A short mast for the satellite antenna stands on one of our drone's arms. Its foot grips the arm's upper half; your part is the counterpart below. We build 100 drones a year.

The arm is a 30 mm square aluminium tube with 9 mm corner radii, anodised, and must not be drilled or scratched. Take its axis as the datum. The foot is 16 mm long along the arm. Its two M3 x 16 screws stand upright, 22 mm to either side of the axis, and their heads bear on the foot 5.5 mm above it. Foot and counterpart should stay 0.6 mm apart, so that tightening always grips.

Someone may catch the antenna, 101 mm above the axis, with a sideways pull of 20 N. That is 2 N m. Along the arm, it tips the foot over its end, 8 mm from the screws, and puts about 125 N on each of them. Sun, damp and vibration are normal.

The loads are small, the arm's finish has to survive, and only 100 are needed. PA12, powder-printed, suits all three and needs no tool.

The part is half a ring, 16 mm long to match the foot, with a wall of about 3 mm. Its inside is cut for a 29.9 mm square, 0.1 mm under the tube, so the thin half springs onto the arm and doesn't rattle. The square shape also stops the mast from turning round the arm.

Two ears, 10 mm wide, reach out to the screws, with 3.4 mm holes. They end 5.5 mm from the axis, which leaves the 16 mm screws enough length for a lock nut. The mating face stops 0.3 mm short of the axis, half of the gap asked for.

It is printed with the layers square to the arm. The screws' pull then runs round the ring within each layer and doesn't pull layers apart. At 125 N, acting 5.5 mm outside the middle of the wall, it bends and stretches the wall to about 30 MPa; printed PA12 breaks at about 45 MPa.

The model, in build123d:

```python
"""Mast strap."""

from build123d import *

M3_CLEAR = 3.4
CLAMP_GAP = 0.6
ROOT = 30
ROOT_R = 9
FOOT_L = 16
FOOT_WALL = 3
FOOT_BOLT = 22
FOOT_EAR = 5.5
FOOT_EAR_W = 10


def mast_clamp():
    """Half of a clamp round the arm, whose axis is x. It is drawn as the upper half; the strap is turned over to fit below."""
    with BuildPart(mode=Mode.PRIVATE) as p:
        with BuildSketch(Plane.YZ):
            RectangleRounded(ROOT + 2 * FOOT_WALL, ROOT + 2 * FOOT_WALL, ROOT_R + FOOT_WALL)
        extrude(amount=FOOT_L / 2, both=True)
        with BuildSketch():
            SlotCenterToCenter(2 * FOOT_BOLT, FOOT_EAR_W, rotation=90)
        extrude(amount=FOOT_EAR)
        split(bisect_by=Plane.XY.offset(CLAMP_GAP / 2))
        with BuildSketch(Plane.YZ):
            RectangleRounded(ROOT - 0.1, ROOT - 0.1, ROOT_R - 0.05)  # the thin halves spring onto the tube
        extrude(amount=FOOT_L, both=True, mode=Mode.SUBTRACT)
        with Locations((0, -FOOT_BOLT), (0, FOOT_BOLT)):
            Hole(M3_CLEAR / 2)
    return p.part


with BuildPart() as p:
    add(mast_clamp())

result = p.part
```
